We need the layer that holds a touch screen's glass in a robot's plastic head frame and seals the sound paths between them. Yearly need: 1,000.

All positions are from the glass's centre, seen from the front. The glass is 301 × 222 mm with 25.5 mm corners and, with its panel, weighs 0.52 kg. It lies on a flat ABS ledge. The ledge has one opening for the panel, 235 × 155 mm, centred 4 mm up, and one that joins it for a camera, 68 × 38 mm, centred 8 mm left and 86 mm down; corners 3 mm. Six microphone ducts, 2 mm wide in the ledge and 1.2 mm in the glass, stand in a row 89 mm up, 20 mm apart and centred.

Temperatures run from 0 to 40 °C, fitted at 20. The frame leaves 2.5 mm from its ledge to the face where the glass, 2 mm thick, should end flush.

ABS grows more than glass by about 8 × 10⁻⁵ per kelvin. Over 150 mm from the centre and 20 K that is 0.24 mm, so a hard glue line would strain glass or frame. Double-sided acrylic foam tape gives in shear instead. At 0.5 mm thick it shears by half its thickness and brings the glass flush.

It is cut in one piece on a steel-rule die, because a joint between strips could leak sound. The outline is 300 × 221 mm, 0.5 mm inside the glass, so no edge shows. The openings follow the ledge. The narrowest strip, under the camera, is 5.5 mm wide. About 270 cm² of tape carries 5 N, so strength isn't in question.

Six 3 mm holes surround the ducts with 0.5 mm to spare, so a slightly shifted tape doesn't cover them.

The model, in FreeCAD:

```python
"""Head glass tape. Bonds the glass to the rim's ledge, and seals the microphones' ducts between them."""

import FreeCAD as App
import Part
from FreeCAD import Vector

HEAD_W = 310
HEAD_H = 231
HEAD_R = 30
BORDER = 4.5
TAPE_T, TAPE_INSET, TAPE_HOLE = 0.5, 0.5, 3  # double-sided acrylic foam tape under the glass lets the rim grow and shrink
HEAD_PANEL, HEAD_PANEL_AT = (229, 149, 5), 4  # 10.1 inch
CAMERA_AT = (-8, -96)
CAMERA_SCREWS = 52
MIC_AT = 89
MIC_PITCH = 20
MICS = [((k - 2.5) * MIC_PITCH, MIC_AT) for k in range(6)]


def rounded_plate(width, height, radius, x=0, y=0):
    """A plate as thick as the tape, centred on x, y, with rounded corners."""
    plate = Part.makeBox(width, height, TAPE_T, Vector(x - width / 2, y - height / 2, 0))
    corners = [e for e in plate.Edges if e.BoundBox.ZLength > TAPE_T / 2]
    return plate.makeFillet(radius, corners)


def outline(inset):
    """The head's outline, set in by inset."""
    return rounded_plate(HEAD_W - 2 * inset, HEAD_H - 2 * inset, HEAD_R - inset)


def ledge_opening():
    """Panel and camera pass the rim's ledge here."""
    panel = rounded_plate(HEAD_PANEL[0] + 6, HEAD_PANEL[1] + 6, 3, 0, HEAD_PANEL_AT)
    camera = rounded_plate(CAMERA_SCREWS + 16, 38, 3, CAMERA_AT[0], CAMERA_AT[1] + 10)
    return panel.fuse(camera).removeSplitter()


tape = outline(BORDER + TAPE_INSET)
tape = tape.cut(ledge_opening())
for x, y in MICS:
    tape = tape.cut(Part.makeCylinder(TAPE_HOLE / 2, TAPE_T + 2, Vector(x, y, -1)))

result = tape.removeSplitter()
Part.show(result)
```
